This body holds gear, motor and brake of a robot arm's largest joints, and carries the neighbouring link on a side port. Datum: joint axis z (service end positive) crosses port axis x.

- Gear: Ø142, its plate seated at z −25; twelve M5 on Ø132, first at 15°; 3 mm dowel at radius 66, 180°. Ø142 seal ahead; the turning link starts at z −81.5.
- Stator: Ø85, z −19 to 21, windings 5 mm longer each end; plug exits rearward at radius 35.5, −22°.
- Bearing: Ø37 × 7 from z 28.5, 1 mm spring behind.
- Electronics plate: seated at z 38; three M3 at radius 34.5 (80°, 200°, 280°); Ø6 locating spigots, 1.5 mm long, at 80° and 280°. Brake pin: Ø5, radius 30, 135°, on a Ø7 spring.
- Port: parting plane x 88; mate has 24 V-teeth (4 mm wide at the tip, the one at +z 6 mm), Ø129 lip, Ø112.6 recess, key hole (radius 52.8, 11.25° from +z toward −y).
- Cap: Ø151, rim crossing z 58, tilted 19°, high over port.
- 709 N m stops; IP54; 8,000 yearly.

Two barrels crossing at right angles, with a motor cup standing inside, would waste most of a billet. I cast it in A356 with one core, which forms the room round the cup and leaves through cap rim and port. T6 comes before machining.

The barrel wall is 4.5 mm. The bulkhead behind the gear is 9 mm, so each M5 has 9 mm of thread. If friction failed in a 709 N m stop, each screw would see 709 / (12 × 0.066) = 895 N.

The bores step down from the output end: Ø142, Ø85.1 for the bonded stator, then Ø37. One setting can cut all three, which keeps gear and bearing in line. A 1.5 mm lip behind the Ø37 seat backs the spring.

The 9.5 mm rear wall guides the brake pin, and a 24 × 10 mm window in it passes the motor's plug. The port's face, with its pockets for the teeth, stands on a 9 mm shelf, twice the wall, because the clamp pulls there.

The model, in CadQuery:

```python
"""Large housing. The motor's plug goes ahead of its stator, out through a window in the rear wall or, in a wrist, a hole in that wall's corner."""

import math
import cadquery as cq

PRESS = 0.02
GLUE_LINE = 0.05
LEAD_IN = 0.5
REAMER_ROOM = 0.6
CAST_FILLET = 2
FLANK = 30
LIP_INSET, LIP_HEIGHT, LIP_DEPTH, NECK_ROOT = 11, 2.5, 3, 1.5
TOOTH_RING = 3.5
PILOT_WALL = 7
PILOT_TOP = 3.7
PILOT_PLAY = 0.1
GROOVE_FLOOR = -1.3
KEY_DOWEL = (3, 10, 5.5, 11.25)
PILOT_SEAL = (1.3, 2.8)  # the two sides of the O-ring's groove
POCKET_FACE, POCKET_FLOOR, TOOTH_ROOT, TOOTH_TIP = 0.6, -1, 0.9, -0.7
TOOTH_FLAT, KEY_TOOTH_FLAT, TOOTH_PLAY = 4, 6, 0.1
MOTOR_BEARING = (12.5, 14.4, 18.5, 7)  # 6805: bore, between the rings, outside, width
GEAR_DOWEL = (3, 12)
GEAR_DOWEL_PROUD = 2
DECK = 9.5
DECK_LIP = 1.5
DECK_HOLE = 16
CUP_WALL = 4
STATOR_SHOULDER = 1.2
WINDING_GAP = 2.5
LEAD_WINDOW, LEAD_WINDOW_AT = (24, 10), (35.5, -22)  # length and width; radius and angle
PIN_CIRCLE = 30
PIN_ANGLE = 135
PIN = 5
PIN_GUIDE = 11.5
PIN_POCKET = 7.5
PIN_POCKET_DEPTH = 3.5
LEG_CIRCLE = 34.5
LEG_ANGLES = (80, 200, 280)
LEG_SPIGOT, LEG_SEAT, LEG_SCREW = (6, 1.5), 2, (3, 10)  # on two of the legs: diameter, length; depth of its seat
PORT_STEP, PORT_EDGE = 0.25, 0.75  # how much the side port, and its chamfered edge, are slimmer than the barrel
O_RING_GROOVE = 0.8

# The axis is z with the output at -z, the side port is +x, and round sizes are radii.
radius, wall, blend = 75.5, 4.5, 13
out = 88  # axes' crossing to the middle of the output's flat ring
ring = (13, 1.5)  # flat ring: width, thickness
rim = 58  # height of the slanted rim on the axis
slant = 19
crown = 91
teeth = 24
neck_wall = 5.2  # of the toothed half of a clamp connection
flange = 16  # middle of the flat ring to the gear's face
gear, gear_length = 71, 42
screw = 5
gear_screws = (66, 12, 40)  # circle, count, length
adapter = 5
bulkhead = 9
stator = (29, 42.5, 40, 5)  # bore, outside, stack, end winding
deck = 38  # top of the motor's rear wall

front = -out + ring[0] / 2 + 0.2
seat = -out + flange + gear_length + adapter
ceiling = deck - DECK
stack_end = ceiling - WINDING_GAP - stator[3]
dowel_depth = GEAR_DOWEL[1] - adapter - GEAR_DOWEL_PROUD
shelf = 2 * wall  # the cast wall that carries a clamp connection's neck
inside = radius - wall
lip = radius - LIP_INSET
pilot = lip - LIP_DEPTH - neck_wall
throat = pilot - PILOT_WALL
port = out
step = port - ring[0] / 2
floor = seat + bulkhead
cup = stator[1] + CUP_WALL
away = cq.Plane((0, 0, 0), (-1, 0, 0), (0, 1, 0))


class Round(float):
    """A corner radius in a turned section; a plain number there is a chamfer."""


def tan(angle):
    return math.tan(math.radians(angle))


def polar(radius, angle, z=0):
    return (radius * math.cos(math.radians(angle)), radius * math.sin(math.radians(angle)), z)


def turned(corners, plane="XZ"):
    """A piece turned round the plane's y axis through (radius, height) corners, each with its chamfer or Round."""
    section = cq.Sketch().polygon([corner[:2] for corner in [*corners, corners[0]]])
    for r, z, edge in (corner for corner in corners if len(corner) == 3):
        section = section.vertices(cq.selectors.NearestToPointSelector((r, z, 0)))
        section = section.fillet(float(edge)) if isinstance(edge, Round) else section.chamfer(edge)
        section = section.reset()
    return cq.Workplane(plane).placeSketch(section).revolve(360, (0, 0, 0), (0, 1, 0))


def ring_section(bore, outside, low, high):
    return [(bore, low), (outside, low), (outside, high), (bore, high)]


def plain_holes(points, z, diameter, depth):
    return cq.Workplane("XY", origin=(0, 0, z)).pushPoints([point[:2] for point in points]).circle(diameter / 2).extrude(-depth)


def housing_skin():
    """The outside of a housing: barrel and side port blended together, cut off at the slanted rim."""
    crotch = min(step - radius, 5)
    barrel = cq.Workplane("XY").cylinder(4 * radius, radius).rotate((0, 0, 0), (0, 0, 1), 180)
    side = cq.Workplane(cq.Plane((0, 0, 0), (0, 0, -1), (1, 0, 0))).circle(radius - PORT_STEP).extrude(2 * radius)
    skin = barrel.union(side)
    skin = skin.edges().filter(lambda e: e.geomType() not in ("LINE", "CIRCLE")).fillet(blend)
    relief = [(radius + 0.15, radius + 0.15, Round(crotch - 0.3)), (2 * radius, radius + 0.15), (2 * radius, 2 * radius), (radius + 0.15, 2 * radius)]
    room_to_keep = cq.Workplane("XY").box(100 + step, 200, 300, centered=False).translate((-100, -100, front))
    above_rim = cq.Workplane("XY", origin=(0, 0, rim)).transformed(rotate=(0, -slant, 0)).rect(400, 400).extrude(200)
    return skin.cut(turned(relief, "YX")).intersect(room_to_keep).cut(above_rim)


def housing_room():
    """The cored room round the motor cup, open to the cap and to the side port"""
    core = inside - 0.6
    shoulder = [(core, step - shelf - 12), (core - 6, step - shelf - 0.5), (throat, step - shelf)]
    return (
        turned([(0, 0), (core, 0), *shoulder, (0, step - shelf)], "ZX")
        .union(turned(ring_section(0, throat, step - shelf, port + 30), "ZX"))
        .cut(turned(ring_section(0, radius - 0.5, floor - radius, floor), away))
        .union(turned([(0, floor), (inside, floor, Round(CAST_FILLET)), (inside, crown + 20), (0, crown + 20)], away))
        .cut(turned([(0, seat), (cup + 3, seat), (cup + 3, floor), (cup, floor, Round(CAST_FILLET)), (cup, deck), (0, deck)]))
    )


def housing_bore():
    """Seats of seal, gear, stator and rear bearing, from the output end inward"""
    outside, bearing = stator[1] + GLUE_LINE, MOTOR_BEARING[2]
    return [(gear, front, LEAD_IN), (gear, seat), (outside, seat, LEAD_IN), (outside, stack_end), (outside - STATOR_SHOULDER, stack_end),
            (outside - STATOR_SHOULDER, ceiling), (bearing, ceiling, LEAD_IN), (bearing, deck - DECK_LIP), (DECK_HOLE, deck - DECK_LIP), (DECK_HOLE, deck + 3)]


def port_section():
    """Corners of the receiving half of a connection, from the fully rounded root behind its clamp lip round to the foot of its neck."""
    bore, root, (low, high) = pilot - PILOT_PLAY, pilot - O_RING_GROOVE, PILOT_SEAL
    return [(lip - (ring[0] / 2 - LIP_HEIGHT) / tan(FLANK), step, Round(NECK_ROOT)), (lip, port - LIP_HEIGHT), (lip, port + POCKET_FACE),
            (bore, port + POCKET_FACE), (bore, port + low), (root, port + low), (root, port + high), (bore, port + high),
            (bore, port + PILOT_TOP, 0.3), (throat, port + PILOT_TOP), (throat, step - 1), (lip, step - 1), (lip, step)]


def tooth_pockets():
    """V-shaped pockets round a flange, down to the height POCKET_FLOOR; the first is wider and clocks the connection."""
    start = pilot + 1
    pockets = turned(ring_section(pilot - PILOT_PLAY, lip - TOOTH_RING, GROOVE_FLOOR, POCKET_FACE + 0.2))
    for k in range(teeth):
        angle = 360 * k / teeth
        flat = (TOOTH_FLAT if k else KEY_TOOTH_FLAT) + TOOTH_PLAY
        low, high = (flat / 2 + (z - TOOTH_TIP) / tan(FLANK) for z in (POCKET_FLOOR, TOOTH_ROOT + 0.2))
        pockets = pockets.union(
            cq.Workplane(cq.Plane(polar(start, angle), polar(1, angle + 90), polar(1, angle)))
            .polyline([(-low, POCKET_FLOOR), (low, POCKET_FLOOR), (high, TOOTH_ROOT + 0.2), (-high, TOOTH_ROOT + 0.2)])
            .close()
            .extrude(lip + 1 - start)
        )
    return pockets


housing = housing_skin().cut(housing_room())
housing = housing.cut(turned([(radius + PORT_EDGE, step - 2 * PORT_EDGE), (radius + PORT_EDGE, port), (radius - PORT_EDGE, step)], "ZX"))
housing = housing.union(turned(port_section(), "ZX"))
housing = housing.cut(turned([(0, front - 1), (gear + 2, front - 1), (gear + 2, front), *housing_bore(), (0, deck + 3)]))

# Pockets for the teeth
port_plane = cq.Plane((port, 0, 0), (0, 0, 1), (1, 0, 0))
housing = housing.cut(cq.Workplane(obj=tooth_pockets().val().moved(cq.Location(port_plane))))

# The dowel that holds a wrongly turned half 4 mm off, so that the clamp does not go on
key_at = polar(pilot - PILOT_WALL / 2, KEY_DOWEL[3])[:2]
housing = housing.cut(
    cq.Workplane(port_plane).workplane(offset=PILOT_TOP).pushPoints([key_at]).circle((KEY_DOWEL[0] - PRESS) / 2).extrude(-KEY_DOWEL[2])
)

gear_screws_at = [polar(gear_screws[0], 15 + 360 * k / gear_screws[1]) for k in range(gear_screws[1])]
housing = housing.cut(plain_holes(gear_screws_at, floor, screw, bulkhead))

# The dowel that turns adapter plate and gear to the housing's threads
housing = housing.cut(plain_holes([(-gear_screws[0], 0)], seat, GEAR_DOWEL[0] - PRESS, -dowel_depth))

legs = [polar(LEG_CIRCLE, angle, deck) for angle in LEG_ANGLES]
housing = housing.cut(plain_holes(legs, deck, LEG_SCREW[0], DECK))
spigot = LEG_SPIGOT[0] / 2
spigot_seat = turned([(0, -LEG_SEAT - REAMER_ROOM), (spigot - 0.1, -LEG_SEAT - REAMER_ROOM), (spigot - 0.1, -LEG_SEAT), (spigot, -LEG_SEAT),
                      (spigot, -0.3), (spigot + 0.3, 0), (0, 0)])
for leg in legs[::2]:
    housing = housing.cut(spigot_seat.translate(leg))

pin_at = [polar(PIN_CIRCLE, PIN_ANGLE)]
housing = housing.cut(plain_holes(pin_at, deck, PIN_POCKET, PIN_POCKET_DEPTH))
housing = housing.cut(plain_holes(pin_at, deck, PIN, PIN_GUIDE))

housing = housing.cut(
    cq.Workplane("XY", origin=(0, 0, ceiling))
    .transformed(rotate=(0, 0, LEAD_WINDOW_AT[1]))
    .center(LEAD_WINDOW_AT[0], 0)
    .slot2D(*LEAD_WINDOW, 90)
    .extrude(DECK)
)

result = housing
```
